The four corners of a welded robot frame need a horizontal tie between three upright plates, so that a knock on a corner doesn't bend them. 400 a year. Positions for one corner, from the robot's centre:

- Side member: outer face at x 226, 8 mm thick.
- Flank wall: inner face at x 321, ending at y 655, 6 mm thick.
- End wall: inner face at y 683, ending at x 292, or at x 264 where a scanner hangs.
- A plastic corner cover starts 208 mm above the ground; the tie stays below it.
- At two corners a scanner hangs from a shelf of its own, lower down, on three M6 socket screws. They are put in and driven from above the tie, at x 240.6 y 627.9, x 268.9 y 599.6 and x 290.1 y 649.1. Their heads are 10 mm across.
- At one corner an antenna with an M6 stud stands on the tie at x 268, y 640.

Two of the corners are mirror images of the other two. A flat plate can simply be turned over, so one laser-cut piece in 8 mm S355 serves all four, and every copy has the holes for scanner and antenna.

The outline fills the space between the three uprights, with its outer corner cut off from y 655 on the flank to x 292 at the end. Starting at y 578, it gives 105 mm of weld along the side member.

Two tabs, 20 mm wide, locate it. One reaches 7 mm into the 8 mm side member and the other 5 mm into the 6 mm wall, so both stay 1 mm below the far face.

The three scanner holes are 12 mm, because the 10 mm screw heads and their driver pass right through. The antenna's hole is 6.6 mm.

The part in build123d (millimetres):

```python
"""Gusset. x and y run from the robot's centre; z 0 is the middle of the plate's thickness, 204 above the ground."""

from build123d import *

CLEAR = {3: 3.4, 4: 4.5, 5: 5.5, 6: 6.6, 8: 9, 10: 11}  # ISO 273 clearance holes; a hole of 3, 4, 5, 6, 8 or 10 is tapped
SKIN = 3
SKIN_X = 330
SKIN_Y = 692
PLATE = 8
WALL = 6
WALL_X = SKIN_X - SKIN - WALL
WALL_Y = SKIN_Y - SKIN - WALL
WALL_END = 655
MEMBER_X = 218
BAY_X = MEMBER_X + PLATE
SHORT_TAB = 20
TAB_DEEP = PLATE - 1
GUSSET_TABS_Y = (622, 594)
CASTOR_H = 145
REAR_SHELF_T = 20
MEMBER_LOW = CASTOR_H + REAR_SHELF_T
SCANNER_AT = (276, 635)
SCANNER_TURN = -45
SCANNER_Z = MEMBER_LOW - PLATE
SCANNER_TAPPED = [(-20, -30), (20, -30), (0, 20)]
ANTENNA_AT = (268, 640)
CUT = Mode.SUBTRACT


def outline(points, radius=0):
    """A polygon of (x, y) or (x, y, corner radius)."""
    area = sum(a[0] * b[1] - a[1] * b[0] for a, b in zip(points, points[1:] + points[:1]))
    with BuildSketch() as sketch:
        Polygon(*[p[:2] for p in (points if area > 0 else points[::-1])], align=None)
        radii = [p[2] if len(p) > 2 else radius for p in points]
        for r in set(radii) - {0}:
            fillet([sketch.vertices().sort_by_distance((*p[:2], 0))[0] for p, q in zip(points, radii) if q == r], r)
    return sketch.sketch


def holes(points, d):
    with BuildSketch() as sketch:
        with Locations(*points):
            Circle(d / 2)
    return sketch.sketch


def tabs(points, w, h, play=0):
    """Tabs that reach into the next plate, or, with play, the slots for them."""
    with BuildSketch() as sketch:
        with Locations(*points):
            Rectangle(w + play, h + play)
    return sketch.sketch


SCANNER_PLACE = Location((*SCANNER_AT, SCANNER_Z), SCANNER_TURN)
SCANNER_HOLES = [tuple((SCANNER_PLACE * Pos(p)).position)[:2] for p in SCANNER_TAPPED]

with BuildPart() as gusset:
    with BuildSketch():
        add(outline([(BAY_X, 578), (WALL_X, 578), (WALL_X, WALL_END), (292, WALL_Y), (BAY_X, WALL_Y)]))
        add(tabs([(BAY_X, GUSSET_TABS_Y[0])], 2 * TAB_DEEP, SHORT_TAB))
        add(tabs([(WALL_X, GUSSET_TABS_Y[1])], 2 * WALL - 2, SHORT_TAB))
        add(holes(SCANNER_HOLES, 12), mode=CUT)  # the scanner's screws and their driver pass here
        add(holes([ANTENNA_AT], CLEAR[6]), mode=CUT)
    extrude(amount=PLATE / 2, both=True)

result = gusset.part
```
